Lifting chains on a truck mast end in M16 threaded anchors, and each anchor needs a lug to pull on. The same lug should serve two places, four per truck, 800 a year.

In both, the anchor is vertical, 20 mm from the flat steel face that the lug is welded to, with a 24 mm hexagon nut above and below. The larger pull is 9.7 kN, upward. At the first place the face is a rail flange, reaching 17 mm to one side of the anchor's axis and 27 mm to the other, and a cross tie passes 18 mm behind the axis. At the second, a round collar of 98 mm diameter passes; its centre is 45 mm behind the axis and 58 mm to one side, which is left on one lug and right on the other. On the side away from the collar, a block that is later screwed to the same face stands 18 mm from the axis.

The passing parts set the outline and the nut sets the minimum. An M16 nut is 27.7 mm over its corners, so it needs about 14 mm all round. The lug reaches 15 mm behind the axis, 3 mm clear of the tie, and 17 mm to each side, flush with the flange's nearer edge. That makes 35 x 34 mm, and leaves 1 mm to the block at the second place.

Both free corners have an 8 mm radius. Square ones would pass the collar with under 2 mm; rounded, they leave 5. The shape is symmetrical, so left and right are one part.

It is laser-cut from 25 mm S355 and drilled 17.5 mm. At the weld, 9.7 kN x 20 mm = 194 Nm acts on 34 x 25² / 6 = 3,540 mm³, which is 55 MPa. Between the nut's corner and the welded face, 6 mm remain for the weld. It runs along the lug's top and bottom only, as a bead on the side would keep the block off its seat. The anchor can shift 0.75 mm in its hole, so the fillets are 5 mm, which keeps the nut off them. The two have 34 x 3.5 x 25 = 2,975 mm³, which makes 65 MPa of bending; with 9.7 kN / (2 x 34 x 3.5) = 41 MPa of shear, that is 77 MPa in all.

The model, in FreeCAD:

```python
"""Chain lug."""

import FreeCAD as App
import Part
from FreeCAD import Vector

THICK = 25
CLEAR = {3: 3.4, 4: 4.5, 5: 5.5, 6: 6.6, 8: 9, 10: 11, 12: 13.5, 16: 17.5}

body = Part.makeBox(35, 34, THICK, Vector(-15, -17, 0))
corners = [
    e for e in body.Edges
    if abs(e.CenterOfMass.x + 15) < 1e-3 and abs(e.CenterOfMass.z - THICK / 2) < 1e-3
]
body = body.makeFillet(8, corners)

hole = Part.makeCylinder(CLEAR[16] / 2, THICK + 2, Vector(0, 0, -1))

result = body.cut(hole)
Part.show(result)
```
